This screw turns at 290 rpm and drives an actuator's rod through a 26 mm long nut with 3/4-6 Acme thread. In a jam it sees 4,950 N either way and 10.5 N m.

Datum: the front face of the stack it carries. Behind it lie 69.5 mm of gears, spacers and two bearings, all bored 17 mm, pulled up by an 8 mm thick M16 × 1.5 locknut at 30 N m. Woodruff keys, 3.175 × 9.525 mm, are centred 6 and 61.7 mm behind the datum; the rear one brings in the torque.

Ahead, the nut's rear face travels from 7 to 490 mm. Beyond the thread, the front end carries a 6 mm long washer bored 8.1 mm and an M8 locknut 9.2 mm high. They run in a rod bored 23.5 mm, where nothing may pass 537 mm. Greased; 1,000 a year.

I turn it from C45 bar, 7/8 inch, because the 22.2 mm skin can stay as a collar, 3 mm thick, that the stack seats on. The collar bears the locknut's preload (30 N m / (0.2 × 16 mm) = 9.4 kN) plus the 4,950 N push on about 139 mm², so roughly 103 MPa.

The thread's root is 14.3 mm. With the nut at its far end, 490 mm stand in compression: π² × 205,000 × 2,050 / 490² gives about 17 kN before it buckles. The neck between collar and thread is 14 mm, a little under the root, so the threading tool can start there; stall puts it under 50 MPa.

The journal is ground to 17.005 mm for the bearings. Both Woodruff seats face the same way. The front end steps down to 8 mm for 17 mm, with a relief groove where the washer sits. The thread is long and thin, so it is cut on a centre with a travelling steady.

CAD program (build123d, mm):

```python
"""Acme screw, along z with its front end up. The brief's datum, the front face of the stack, is at z = 85."""

import math
from build123d import *

LEAD_IN = 0.5
KEY_W, KEY_D, KEY_HIGH, KEY_PROUD = 3.175, 9.525, 4.37, 1.59  # Woodruff key ANSI 403
THRUST = (17, 40, 12, 24.4)
ACME_D, LEAD, ACME_ROOT, ACME_TIP, ACME_ANGLE = 19.05, 25.4 / 6, 14.3, 1.54, 29  # 3/4-6 Acme
ACME_S = 93
ACME_TURNS = 120
ACME_END_S = ACME_S + ACME_TURNS * LEAD
TAIL_S = 5.5
TAIL_THREAD = (16, 1.5)
TAIL_RELIEF = (13.7, 15.2, 3)
MAIN_KEY_S, COLLAR_D, COLLAR_S, COLLAR_END_S, ACME_RELIEF_D = 23.3, 22.225, 85, 88, 14  # the collar bears the push and the tail locknut's 30 N m
TIP_D = 8
TIP_LONG = 17
TIP_RELIEF = (6.2, 3, 3)
HELICAL_WIDE = 12
UNIT_S = COLLAR_S - HELICAL_WIDE / 2
tan, sin, cos = (lambda a, f=f: f(math.radians(a)) for f in (math.tan, math.sin, math.cos))


def stepped(start, steps, chamfer=LEAD_IN, inside=False, sharp=()):
    """(r, z) corners of a turned face from its (diameter, end) steps; edges are chamfered, but those at the z in sharp."""
    way, corners = -1 if inside else 1, []
    for k, (d, end) in enumerate(steps):
        for z, side in ((steps[k - 1][1] if k else start, 1), (end, -1)):
            rise = way * (d - steps[k - side][0]) / 2 if 0 <= k - side < len(steps) else chamfer
            c = 0 if z in sharp else min(chamfer, rise)
            corners += [(d / 2 - way * c, z), (d / 2, z + side * c)][::side] if c > 0.01 else [(d / 2, z)]
    return [p for k, p in enumerate(corners) if not k or math.dist(p, corners[k - 1]) > 1e-6]


def half_section(outside, bore=None):
    """The sketch that is revolved about z."""
    inner = bore or [(0, outside[0][1]), (0, outside[-1][1])]
    with BuildSketch(Plane.XZ) as section:
        Polygon(*outside, *inner[::-1], align=None)
    return section.sketch


def cut_groove(d, z, wide, outside=30):
    revolve(half_section([(outside / 2, z), (outside / 2, z + wide)], [(d / 2, z), (d / 2, z + wide)]), Axis.Z, mode=Mode.SUBTRACT)


SCREW_TAIL = stepped(TAIL_S, [(TAIL_THREAD[0], TAIL_RELIEF[1] + TAIL_RELIEF[2]), (THRUST[0] + 0.005, COLLAR_S), (COLLAR_D, COLLAR_END_S)], 1, sharp=[COLLAR_S, COLLAR_END_S])
SCREW_TIP = stepped(ACME_END_S, [(TIP_D, ACME_END_S + TIP_LONG)], 1, sharp=[ACME_END_S])
KEY_CENTRE = THRUST[0] / 2 + KEY_PROUD - KEY_HIGH + KEY_D / 2


def acme_groove(floor, mouth):
    """One turn of the thread's groove, from its floor radius out past its mouth."""
    half = ACME_TIP / 2 + abs(mouth - floor) * tan(ACME_ANGLE / 2)
    with BuildPart() as groove:
        with BuildSketch(Plane.XZ):
            Polygon((floor, -ACME_TIP / 2), (mouth, -half), (mouth, half), (floor, ACME_TIP / 2), align=None)
        sweep(path=Edge.make_helix(LEAD, LEAD, floor), is_frenet=True)
    return groove.part


def acme_thread():
    """One lead of the screw, repeated over the threaded length."""
    groove = acme_groove(ACME_ROOT / 2, ACME_D / 2 + 0.5)
    one = Solid.make_cylinder(ACME_D / 2, LEAD).cut(*[Pos(0, 0, k * LEAD) * groove for k in (-1, 0, 1)])
    first, last = one.faces().filter_by(Plane.XY).sort_by(Axis.Z)
    flanks = [face for face in one.faces() if face.geom_type != GeomType.PLANE]
    turns = [Pos(0, 0, ACME_S + k * LEAD) for k in range(ACME_TURNS)]
    return Solid(Shell([first.moved(turns[0]), last.moved(turns[-1]), *[face.moved(turn) for turn in turns for face in flanks]]))


with BuildPart() as screw:
    with BuildPart():
        revolve(half_section([*SCREW_TAIL, (ACME_RELIEF_D / 2, COLLAR_END_S), (ACME_RELIEF_D / 2, ACME_S)]), Axis.Z)
        revolve(half_section(SCREW_TIP), Axis.Z)
        cut_groove(*TAIL_RELIEF)
        cut_groove(TIP_RELIEF[0], ACME_END_S + TIP_RELIEF[1], TIP_RELIEF[2])
        with Locations(*[Pos(KEY_CENTRE, 0, s) * Rot(90, 0, 0) for s in (MAIN_KEY_S, UNIT_S)]):
            Cylinder(KEY_D / 2, KEY_W, mode=Mode.SUBTRACT)
    add(acme_thread())

result = screw.part
```
